The electrical parts of a pool cleaner sit in a dry container, and this is its lower half. Heights are over the pool floor and positions from the pump's axis. A lid closes it at z 100 with a 103 x 2.5 mm O-ring and eight screws on a 59.5 mm radius. Inside go a battery of 18.6 x 55.4 x 69 mm centred at x 31.7, an upright board of 65 x 68 x 1.6 mm at x -33, and a motor 38 mm across that hangs on the axis, with its tags down to z 35.5. Foam pads 6 mm thick go under and over the battery and over the board's upper edge. A push button at y 30 and an M8 charging socket at y -30 are reached from below through a hole of 44 mm radius in the tray. A silicone boot, 12 mm across in the button's hole and 18 mm across where it stands on the cup's floor, closes that hole; the button's own small board squeezes it, held by two screws at x ±13, with its underside at z 28.5. A collar of 50.7 mm radius surrounds the cup there, and a soft 3 mm ring lies on the tray at z 15.5. The water, chlorinated and up to 35 °C, presses with 25 kPa. We build 60,000 a year.

The flat floor is the weak place under pressure. Clamped at 46.5 mm radius and 3 mm thick, it sees 0.75 x 0.025 x (46.5/3)² = 4.5 MPa, which is low for PC-ABS. The round wall is 3 mm too and drafts 1° outward, so the core pulls straight out.

The O-ring's groove is moulded into a 4 mm flange, 3.3 mm wide and 1.9 mm deep, which squeezes the cord by 24%. The screw holes lie outside it and can't leak inward.

Ribs on the wall form slots for the board and a cradle for the battery, and the lid squeezes the foam pads to 4 mm, which keeps both from moving up and down, so neither needs screws. A wall, 2.7 mm thick at its root, rises to z 86 and parts the cells from the hot motor.

Underneath, a foot ring at z 17.5 presses 1 mm into the soft ring. The socket's hole has a flat against turning, and a collar round it holds a dust cap.

CAD program (FreeCAD, mm):

```python
"""Pod cup."""

import math

import FreeCAD as App
import Part
from FreeCAD import Vector

WALL, SHELL = 3, 3.5  # most mouldings; the tray
DRAFT, RIB_DRAFT = 1, 0.6
GAP = 0.3  # between mouldings that meet or run
PILOT = 2.3
CLEAR = 3.3
SIDES = (1, -1)
BOTTOM_Z = 12
FLOOR_Z = BOTTOM_Z + SHELL
COLLAR_SEAL_T = 3
COLLAR_SQUEEZE = 1
POD_Z = 20
POD_FLOOR = 23
LID_Z = 100
POD_R, POD_FLANGE_R, POD_FLANGE_T, LID_SCREW_R, LID_SCREWS = 46.5, 64, 4, 59.5, 8
ORING, CORD, GROOVE = 103, 2.5, (3.3, 1.9)
LID_KEY = 3  # a peg that lets the lid go on one way only
PACK, PACK_X = (18.6, 55.4, 69), 31.7  # three 18650 cells side by side
BOARD = (65, 68)
BOARD_X = -33
BOARD_Z = 62
PCB_T = 1.6
WIRE_SLOT = (-27.9, 2.6)  # at each edge of the board, to keep the leads from the floor out of the motor's way
BUTTON_Y = 30
BUTTON_BOARD_Z = 28.5
BUTTON_SCREW_X = 13
JACK_Y = -30
JACK_FLAT = 3.5
JACK_SEAT = (11.8, 1.15)
CAP_COLLAR, CHARGE_CAP_T = (17, 4.5), 1.6  # bore and depth
TETHER = (-25, 16)
TETHER_SPIGOT = 5.4
TETHER_Z = POD_Z - CAP_COLLAR[1] - CHARGE_CAP_T


def drafted(x0, x1, y0, y1, start, end, draft=RIB_DRAFT):
    """A rectangular block drawn from start up to end, narrowing as it goes."""
    y0, y1 = sorted((y0, y1))
    loss = lean(end - start, draft)
    # makeWedge narrows along y, so it is stood up afterwards
    wedge = Part.makeWedge(x0, start, -y1, -y1 + loss, x0 + loss,
                           x1, end, -y0, -y0 - loss, x1 - loss)
    return wedge.rotated(Vector(0, 0, 0), Vector(1, 0, 0), 90)


def post(d, start, end, draft=RIB_DRAFT):
    """A round boss or hole along z, d across at its end and wider toward its start."""
    base, direction, height = Vector(0, 0, start), Vector(0, 0, math.copysign(1, end - start)), abs(end - start)
    if draft:
        return Part.makeCone(d / 2 + lean(height, draft), d / 2, height, base, direction)
    return Part.makeCylinder(d / 2, height, base, direction)


def revolved(*points):
    """A half section (r, z) revolved about z."""
    corners = [Vector(r, 0, z) for r, z in points]
    face = Part.Face(Part.makePolygon(corners + corners[:1]))
    return face.revolve(Vector(0, 0, 0), Vector(0, 0, 1), 360)


def pilot(mouth, bottom):
    """A cored pilot hole with a lead-in."""
    lead = math.copysign(0.5, bottom - mouth)
    return revolved((0, mouth), (PILOT / 2 + 0.4, mouth), (PILOT / 2 + 0.04, mouth + lead),
                    (PILOT / 2 + 0.04 - lean(abs(bottom - mouth), RIB_DRAFT), bottom), (0, bottom))


def lean(height, draft=DRAFT):
    return height * math.tan(math.radians(draft))


def wall_r(z, more=0):
    return POD_R + more + lean(z - POD_FLOOR)


groove_r, flange_z = (ORING + CORD) / 2, LID_Z - POD_FLANGE_T
foot, cap_z = FLOOR_Z + COLLAR_SEAL_T - COLLAR_SQUEEZE, POD_Z - CAP_COLLAR[1]
jack = Vector(0, JACK_Y, 0)
tether = jack + Vector(TETHER[0], TETHER[1], 0)
button = Vector(0, BUTTON_Y, 0)
button_screws = [Vector(s * BUTTON_SCREW_X, BUTTON_Y, 0) for s in SIDES]

room = revolved((0, POD_FLOOR), (POD_R - 1, POD_FLOOR), (wall_r(POD_FLOOR + 1), POD_FLOOR + 1),
                (wall_r(LID_Z - 0.6), LID_Z - 0.6), (wall_r(LID_Z, 0.5), LID_Z), (0, LID_Z))
ribs = []
for s in SIDES:  # the main board stands on two steps between four ribs
    ribs += [
        drafted(-50, BOARD_X + 0.1, s * 12 - 1.1, s * 12 + 1.1, POD_FLOOR, 72),
        drafted(-34, BOARD_X + 4, s * 12 - 1.1, s * 12 + 1.1, POD_FLOOR, BOARD_Z - BOARD[1] / 2),
        drafted(BOARD_X + PCB_T - 0.1, WIRE_SLOT[0] - WIRE_SLOT[1] / 2, s * 29.5, s * 42, POD_FLOOR, 72),
        drafted(WIRE_SLOT[0] + WIRE_SLOT[1] / 2, WIRE_SLOT[0] + WIRE_SLOT[1] / 2 + 2.2, s * 29.5, s * 44, POD_FLOOR, 72),
        drafted(PACK_X - 1.1, PACK_X + 1.1, s * (PACK[1] / 2 + 0.1), s * 42, POD_FLOOR, 66),  # the pack's cradle
    ]
ribs.append(drafted(PACK_X + PACK[0] / 2 + 0.1, 50, -1.1, 1.1, POD_FLOOR, 66))
ribs.append(drafted(PACK_X - PACK[0] / 2 - 2.7, PACK_X - PACK[0] / 2, -48, 48, POD_FLOOR, 86))  # a wall between the motor and the cells
ribs += [post(6, POD_FLOOR, BUTTON_BOARD_Z).translated(p) for p in button_screws]
for rib in ribs:
    room = room.cut(rib)
room = room.removeSplitter()

cup = revolved((0, POD_Z), (POD_R - 1.4, POD_Z), (POD_R - 1.2, foot), (POD_R + 0.8, foot), (POD_R + 1, POD_Z),
               (wall_r(POD_Z + 1.5, WALL), POD_Z + 1.5), (wall_r(flange_z, WALL), flange_z),
               (POD_FLANGE_R - 0.1, flange_z), (POD_FLANGE_R, LID_Z), (0, LID_Z))
for k in range(LID_SCREWS):
    angle = math.radians(22.5 + k * 360 / LID_SCREWS)
    at = Vector(LID_SCREW_R * math.cos(angle), LID_SCREW_R * math.sin(angle), 0)
    cup = cup.cut(post(CLEAR, flange_z, LID_Z, 0).translated(at))
cup = cup.cut(post(LID_KEY + GAP, flange_z, LID_Z, 0).translated(Vector(0, LID_SCREW_R, 0)))
cup = cup.cut(room)
cup = cup.cut(revolved(*[(groove_r + a * GROOVE[0] / 2, LID_Z - b * GROOVE[1]) for a, b in ((-1, 0), (-1, 1), (1, 1), (1, 0))]))

# collar for the cap, seat for the socket's O-ring, and its hole with a flat
cup = cup.fuse(post(CAP_COLLAR[0] + 3.5, POD_Z, cap_z).translated(jack))
cup = cup.cut(post(CAP_COLLAR[0], cap_z, POD_Z).translated(jack))
cup = cup.cut(post(JACK_SEAT[0], POD_Z, POD_Z + JACK_SEAT[1]).translated(jack))
flat = Part.makeBox(5 + JACK_FLAT + 0.1, 10, POD_FLOOR - POD_Z, Vector(-5, -5, POD_Z))
cup = cup.cut(post(8.2, POD_Z, POD_FLOOR, 0).common(flat).translated(jack))

# a blind boss; the ring of the dust cap's strap lies round its spigot
cup = cup.fuse(post(TETHER_SPIGOT + 2, POD_Z, cap_z).translated(tether))
cup = cup.fuse(post(TETHER_SPIGOT, cap_z, TETHER_Z).translated(tether))
cup = cup.cut(pilot(TETHER_Z, POD_Z + 1).translated(tether))

cup = cup.cut(post(12.4, POD_Z, POD_FLOOR, 0).translated(button))
for p in button_screws:
    cup = cup.fuse(post(6, POD_Z, POD_Z - 2.2).translated(p))
    cup = cup.cut(pilot(BUTTON_BOARD_Z, POD_Z).translated(p))

result = cup.removeSplitter()
Part.show(result)
```
